This fork carries a rover's camera on top of its mast, turns by hand on a fixed base and lets the camera tilt 30 degrees up and down, with a clamp and solid stops for both motions. The base's 44 mm round top face is the datum: it has a 22 mm bore 16.5 mm deep, an M8 screw that rises on the axis to 2 mm below the face, and a half-round groove 4.4 mm wide and 5 mm deep at 16.5 mm radius. The camera stands on a 14 mm plate with a rounded end of 21 mm radius about an 8 mm tilt hole, an M5 thread 15 mm below that hole, and a housing whose flat underside lies 34 mm above it; branches push with 150 N at 84 mm above the tilt axis, in rain and dust, and two forks are needed a year.

Most of the fork is round, so it is turned from 6061-T6, and slot, flats and holes are milled.

A 21.94 mm spigot, 16 mm long, turns in the base, with a blind M8 thread 20 mm deep for the clamp screw. A 3.97 mm hole at 16.5 mm radius grips a 4 mm stop pin.

The fork's floor is 15 mm thick, which leaves 7 mm over the drilled thread. The tilt hole lies 40 mm up, so the plate's rounded end clears the floor by 4 mm. The slot is 14.2 mm wide, and a bolt can close that small play. Flats 36 mm apart seat the bolt's head and nut.

The cheeks are about 11 mm thick. The weakest section lies across the lock slot's ends, where a section modulus of about 227 mm3 is left. If that cheek took the whole push, 150 x 97 mm = 14.6 N m would give about 64 MPa there.

A curved slot in one cheek, 5.4 mm wide at 15 mm radius, takes an M5 screw that locks the tilt, and its ends stop it at 30 degrees. The top ends at 56 mm, clear of the tilted housing.

The part in CadQuery (millimetres):

```python
"""Pan yoke."""

import math
import cadquery as cq

PITCH = {3: 0.5, 4: 0.7, 5: 0.8, 6: 1, 8: 1.25, 10: 1.5, 16: 2}
CORE = {3: 2.5, 4: 3.3, 5: 4.2, 6: 5, 8: 6.8, 10: 8.5}
NECK_D = 44
SPIGOT_D = 22
SPIGOT_L = 16
PAN_PIN_R = 16.5
PAN_THREAD = 20
PAN_PIN_HOLE = 3.97
PAN_PIN_DEPTH = 8
YOKE_H, YOKE_FLOOR, YOKE_FLATS, PIVOT_H, PIVOT_HOLE = 56, 15, 36, 40, 8.1
KEEL_T = 14
KEEL_PLAY = 0.2
LOCK_R, LOCK_SLOT_W = 15, 5.4
TILT_RANGE = 30
STAND = (True, True, False)


def blind_thread(size, depth, place):
    """Tapped so deep, and drilled three pitches deeper."""
    thread = cq.Workplane("XY", origin=place).circle(size / 2).extrude(depth)
    core = cq.Workplane("XY", origin=place).circle(CORE[size] / 2).extrude(depth + 3 * PITCH[size])
    return thread.union(core)


LOCK_ARC = TILT_RANGE - math.degrees((LOCK_SLOT_W - 5) / 2 / LOCK_R)


def lock_point(radius, angle):
    """A point around the pivot, at an angle from straight down."""
    a = math.radians(angle)
    return (radius * math.sin(a), PIVOT_H - radius * math.cos(a))


spigot = (
    cq.Workplane("XY", origin=(0, 0, -SPIGOT_L))
    .circle((SPIGOT_D - 0.06) / 2)
    .extrude(SPIGOT_L)
    .faces("<Z").edges().chamfer(0.8)
)
yoke = (
    cq.Workplane("XY")
    .circle(NECK_D / 2)
    .extrude(YOKE_H)
    .faces("<Z").edges().chamfer(0.5)
    .faces(">Z").edges().chamfer(3)
    .union(spigot)
)

keel_slot = cq.Workplane("XY", origin=(0, KEEL_PLAY / 2, YOKE_FLOOR)).box(
    NECK_D + 2, KEEL_T + KEEL_PLAY, YOKE_H, centered=STAND
)
flats = (
    cq.Workplane("XY", origin=(0, 0, YOKE_FLOOR))
    .pushPoints([(0, side * (YOKE_FLATS / 2 + 5)) for side in (-1, 1)])
    .box(NECK_D, 10, YOKE_H, centered=STAND)
)
yoke = yoke.cut(keel_slot).cut(flats)

pivot = cq.Workplane("XZ").center(0, PIVOT_H).circle(PIVOT_HOLE / 2).extrude(NECK_D, both=True)

outer, inner = LOCK_R + LOCK_SLOT_W / 2, LOCK_R - LOCK_SLOT_W / 2
lock_slot = (
    cq.Workplane("XZ")
    .moveTo(*lock_point(outer, -LOCK_ARC))
    .threePointArc(lock_point(outer, 0), lock_point(outer, LOCK_ARC))
    .tangentArcPoint(lock_point(inner, LOCK_ARC), relative=False)
    .threePointArc(lock_point(inner, 0), lock_point(inner, -LOCK_ARC))
    .tangentArcPoint(lock_point(outer, -LOCK_ARC), relative=False)
    .close()
    .extrude(NECK_D)
)
yoke = yoke.cut(pivot).cut(lock_slot)

pan_pin = cq.Workplane("XY").center(PAN_PIN_R, 0).circle(PAN_PIN_HOLE / 2).extrude(PAN_PIN_DEPTH)
yoke = yoke.cut(blind_thread(8, PAN_THREAD, (0, 0, -SPIGOT_L))).cut(pan_pin)

result = yoke
```
